- Purpose: shield a wrist motor and its leads from knocks, and come off without unplugging anything.
- Datum: wrist axis, x forward, z up from the arm's underside.
- Fixing: M4 threads in two side faces at y = ±40, x = -24, z = 42 and 82.
- To enclose: a round body of 31.5 mm radius up to z = 48, then the motor up to z = 122 with leads looped round it to 27 mm radius. Two in-line plug pairs lie beside the motor on the -y side, between z = 97 and 122, turned in by 22° toward the front; their outer sides are 31.6 mm from the axis. The back is closed by a bracket at x = -28.
- A flat lid will be welded on top.
- Two leads enter at y = -40, x = -21.5, z = 112, in a 12 mm square edge grommet.
- A 3 mm key must reach screws at y = ±34, z = 34 and 74 from the front with the cover on.
- It swings past operators' hands during set-up.
- 300 a year.

Hands and tools will brush against it, so I want a bare surface with no paint to chip: 304 sheet, 1.21 mm thick, laser cut and passivated. The laser leaves sharp edges, which could cut a hand that the wrist swings past. The blank is therefore deburred, and all its edges are rounded by about 0.3 mm, before it is bent: while it is flat, a brushing machine reaches them all, those of the slots and the window too.

One strip wraps the wrist. It lies flat on the side faces, turns in by 22° at a knee on each side, and closes in a rolled nose of 34 mm outside radius. That leaves 1.3 mm round the body and 1.2 mm beside the plugs. The strip runs from z = 22.5 to 128, which clears the motor's top by 6 mm.

The slanted walls cross the line of the four mounting screws. Slots there, 13 mm long and 5.5 mm high, open far enough along x for a 3 mm key.

The leads' window is open to the rear edge. The cover therefore slides forward off the leads, and the bracket shuts the grommet in when it is back in place. The M4 holes are 4.8 mm, to forgive the bends.

CAD program (FreeCAD, mm):

```python
"""Wrist cover."""

import math
import FreeCAD as App
import Part
from FreeCAD import Vector

ARM = 300  # swing axis to wrist axis
SHEET = 1.21
THICK_PLATE = 3.42
CLEARANCE = {2.5: 2.9, 3: 3.4, 4: 4.5, 5: 5.5, 6: 6.6, 8: 9}
FRONT_X = 123
GUIDE_H = 13
LIP = 2
BASE_T = 11
MIDDLE_X = FRONT_X + BASE_T + GUIDE_H - LIP
BLOCK_FLOOR = 8
OUTER_X = MIDDLE_X + BLOCK_FLOOR + GUIDE_H - LIP
OUTER_T = 8
BRACKET_X, BRACKET_L = OUTER_X + OUTER_T, 100
JOINT_SCREW_Z = (34, 74)
WRIST_BACK = BRACKET_X + BRACKET_L - ARM
EAR_T = 8
EAR_Y = (25, 40)
HOOD_SLANT, HOOD_SLOT = 22, (-8.3, 13, 5.5)
HOOD_R, HOOD_Z, HOOD_SCREW_Z, HOOD_ENTRY = 34, (22.5, 128), (42, 82), (-21.5, 112)
BEND_R = SHEET


def hood_line(out):
    """Edges of the wrist cover's plan, at this distance from its inner face: from one rear edge, round the nose, to the other."""
    y, r, bend = EAR_Y[1] + out, HOOD_R - SHEET + out, BEND_R + out
    slant = math.radians(HOOD_SLANT)
    knee_y = y - bend
    knee_x = (r - bend - knee_y * math.cos(slant)) / math.sin(slant)
    half = [
        (WRIST_BACK + 0.3, y),
        (knee_x, y),
        (knee_x + bend * math.sin(slant / 2), knee_y + bend * math.cos(slant / 2)),
        (knee_x + bend * math.sin(slant), knee_y + bend * math.cos(slant)),
        (r * math.sin(slant), r * math.cos(slant)),
    ]
    a, b, c, d, e = [Vector(u, v, HOOD_Z[0]) for u, v in half]
    a2, b2, c2, d2, e2 = [Vector(u, -v, HOOD_Z[0]) for u, v in half]
    return [
        Part.LineSegment(a, b).toShape(),
        Part.Arc(b, c, d).toShape(),
        Part.LineSegment(d, e).toShape(),
        Part.Arc(e, Vector(r, 0, HOOD_Z[0]), e2).toShape(),
        Part.LineSegment(e2, d2).toShape(),
        Part.Arc(d2, c2, b2).toShape(),
        Part.LineSegment(b2, a2).toShape(),
    ]


def slot(centre, along, normal, length, width, depth):
    """A round-ended slot, upright in width, extruded by depth each way from its centre."""
    base = centre - normal * depth
    r = width / 2
    reach = along * (length / 2 - r)
    tip = along * (length / 2)
    up = Vector(0, 0, r)
    wire = Part.Wire([
        Part.LineSegment(base - reach + up, base + reach + up).toShape(),
        Part.Arc(base + reach + up, base + tip, base + reach - up).toShape(),
        Part.LineSegment(base + reach - up, base - reach - up).toShape(),
        Part.Arc(base - reach - up, base - tip, base - reach + up).toShape(),
    ])
    return Part.Face(wire).extrude(normal * (2 * depth))


HOOD_WINDOW = (12, 12)  # open to the rear edge, so that the cover comes off the leads

# The edges are modelled square; on the blank, all are deburred and rounded by about 0.3 before it is bent
rear_x = WRIST_BACK + 0.3
inner_y, outer_y = EAR_Y[1], EAR_Y[1] + SHEET
ends = [
    Part.LineSegment(Vector(rear_x, side * outer_y, HOOD_Z[0]), Vector(rear_x, side * inner_y, HOOD_Z[0])).toShape()
    for side in (-1, 1)
]
section = Part.Wire(hood_line(SHEET) + [ends[0]] + hood_line(0)[::-1] + [ends[1]])
cover = Part.Face(section).extrude(Vector(0, 0, HOOD_Z[1] - HOOD_Z[0]))

cuts = []
slant = math.radians(HOOD_SLANT)
reach = THICK_PLATE + 1
for side in (-1, 1):
    for z in HOOD_SCREW_Z:
        start = Vector(WRIST_BACK + EAR_T / 2, side * EAR_Y[1] - reach, z)
        cuts.append(Part.makeCylinder((CLEARANCE[4] + 0.3) / 2, 2 * reach, start, Vector(0, 1, 0)))
    along = Vector(math.cos(slant), -side * math.sin(slant), 0)
    normal = Vector(math.sin(slant), side * math.cos(slant), 0)
    for z in JOINT_SCREW_Z:  # a key reaches the wrist's mounting screws through these
        centre = normal * HOOD_R + along * HOOD_SLOT[0] + Vector(0, 0, z)
        cuts.append(slot(centre, along, normal, HOOD_SLOT[1], HOOD_SLOT[2], 3))

x, z = HOOD_ENTRY
window = Part.makeBox(
    x + HOOD_WINDOW[0] / 2 - (WRIST_BACK - 2), 4, HOOD_WINDOW[1],
    Vector(WRIST_BACK - 2, -EAR_Y[1] - 3, z - HOOD_WINDOW[1] / 2),
)
cuts.append(window.makeFillet(1, [e for e in window.Edges if e.BoundBox.YLength > 1]))

result = cover.cut(cuts)
Part.show(result)
```
